- One of two long supports on which a personal watercraft rests in its hoist. 1,000 a year.
- It lies along the hull and tilts to the slope of its bottom, up to 24 degrees. A soft covering is stapled round it afterwards.
- Datum: the middle of its underside. Two metal seats hold it from below, each with two 3/8 in wood screws, 414 mm either side of the datum along the length and 38 mm either side across it. The screws reach 25 mm into the part.
- Load: half of the craft, 2,225 N. It may lie evenly or, with an odd hull, all at the middle.
- Soaked, dried and frozen for years, in contact with aluminium.

Staples and wood screws have to hold in it, it gets wet at every outing, and an owner should be able to replace it locally. Treated pine does all that, except that the grade needed here must usually be ordered. The preservative must be one that doesn't attack aluminium.

A stock 2 × 6, 139.7 × 38.1 mm, needs only sawing, drilling and rounding at its ends. With the whole 2,225 N at the middle of the 828 mm span it sees 2,225 × 828 / 4 / 33,800 = 14 MPa; spread evenly, about 3 MPa. Ordinary No. 2 southern pine, laid flat, is allowed only about 8 MPa, so the load at the middle is 1.7 times too much for it. The board is therefore Select Structural southern pine, which is allowed about 14.2 MPa when wet, against 13.6 MPa here. The program names that grade, and the drawing and the owner's manual must name it too, because a weaker 2 × 6 fits just as well. Local yards mostly keep treated 2 × 6 in No. 2, so the board must also be sold as a spare. The length of 1,553 mm runs 362 mm past the screws at each end, so an even load on the ends largely balances the one between.

The screws stand 32 mm from the long edges, over three diameters, so they don't split the wood. Their pilot holes are 6.5 mm across and 28 mm deep, which leaves 10 mm of wood under the hull. The long edges are eased to 3.2 mm, so that they don't cut the covering. It folds over the sawn ends too, where the saw leaves square edges, so these are rounded to the same 3.2 mm before it goes on.

The part in CadQuery (millimetres):

```python
"""Board."""

import cadquery as cq

IN = 25.4
SPACER_T = 2.4
TUBE_W = 3 * IN
FORK_Y = 16 * IN
LAG_X = 38
LAG_Y = 28
PILOT_D = 6.5
PILOT_DEPTH = 28
ANGLE_Y = FORK_Y + TUBE_W / 2 - SPACER_T
BOARD_L, BOARD_W, BOARD_T, BOARD_R = 1553, 5.5 * IN, 1.5 * IN, 3.2  # treated 2 x 6, southern pine, Select Structural
SIDES = (-1, 1)  # near, far
LAGS = [(x, side * (ANGLE_Y - LAG_Y)) for side in SIDES for x in (-LAG_X, LAG_X)]

board = (
    cq.Workplane("XY")
    .box(BOARD_W, BOARD_L, BOARD_T, centered=(True, True, False))
    .edges()  # the covering folds over the ends too
    .fillet(BOARD_R)
)
pilots = cq.Workplane("XY").pushPoints(LAGS).circle(PILOT_D / 2).extrude(PILOT_DEPTH)

result = board.cut(pilots)
```
